This part closes the output end of a small, oil-filled arm joint and holds its rotary seal. Datum: the front face of the gear's flange.

The flange is 109 mm across and 10 mm thick, with six holes for M5 on a 98 mm circle. Behind it the housing, 110 mm across, has matching threads 14 mm deep. The gear's body rises from the flange, 72 mm across, to 16 mm; its turning face, 58 mm across, is at 18 mm. From there a hub of 60 mm turns with it, and at 29 mm the hub widens to 84 mm.

The seal is a 60 × 72 × 7 lip seal. The gear is bought with its own O-rings. Oil inside is 0.5 bar above the sea outside. Your part also clamps the gear to the housing, which carries 229 N·m at peak. Eight are needed a year.

Two jobs share one turned piece of anodised 6061: pressing the gear's flange to the housing and centring the seal.

An 8 mm flange, 110 mm across, spreads the load of six M5×30 screws. They pass 8 + 10 mm and find 12 mm of thread. In front of the flange the body drops to 86 mm, which just clears the 8.5 mm screw heads on their 98 mm circle. The nose has no O-ring groove: between the flanges the gear's O-ring has to hold the oil, and for it the rear face is plain from 74 mm out to the screw holes at 92.5 mm.

The rear bore of 72.06 mm slips over the gear's body and so centres the nose. A 3 mm web follows, from 17 to 20 mm, with 1.5 mm of room round the hub. It is the seal's stop. The seal's 72 mm bore runs on to the front at 28 mm, 1 mm short of the hub's wide part.

The oil pushes the seal outward, away from the web, with 0.05 MPa × 1,240 mm² = 62 N. Its press fit has to hold that.

The part in CadQuery (millimetres):

```python
"""Small nose. z = 0 is the housing's front face; the brief's datum, the front of the gear's flange, is at z = 10."""

import cadquery as cq

CLEARANCE = {5: 5.5}  # ISO 273 medium

# Small size
r, bolt_r, bolts, bolt = 55, 49, 6, 5
barrel_r, nose_r = 36, 43
land_r, seal_r = 30, 36

GEAR_FLANGE = 10
GEAR_FRONT = 26
NOSE_FLANGE = 18
NOSE_Z = 38
SEAL_Z = (30, 37)

C = 0.5  # edge break and lead-in

bore_r = barrel_r + 0.03
lip_r = land_r + 1.5
lip_z = GEAR_FRONT + 1

section = [
    (bore_r + 1, GEAR_FLANGE),
    (r - C, GEAR_FLANGE),
    (r, GEAR_FLANGE + C),
    (r, NOSE_FLANGE - 1),
    (r - 1, NOSE_FLANGE),
    (nose_r, NOSE_FLANGE),
    (nose_r, NOSE_Z - 2),
    (nose_r - 2, NOSE_Z),
    (seal_r + 1, NOSE_Z),
    (seal_r, NOSE_Z - 1),
    (seal_r, SEAL_Z[0]),
    (lip_r + C, SEAL_Z[0]),
    (lip_r, SEAL_Z[0] - C),
    (lip_r, lip_z + C),
    (lip_r + C, lip_z),
    (bore_r, lip_z),
    (bore_r, GEAR_FLANGE + 1),
]

piece = cq.Workplane("XZ").polyline(section).close().revolve(360, (0, 0), (0, 1))

# Bolt holes through the flange
piece = (
    piece.copyWorkplane(cq.Workplane("XY", origin=(0, 0, NOSE_FLANGE)))
    .polarArray(bolt_r, 180 / bolts, 360, bolts)
    .circle(CLEARANCE[bolt] / 2)
    .cutBlind(GEAR_FLANGE - NOSE_FLANGE)
)

result = piece
```
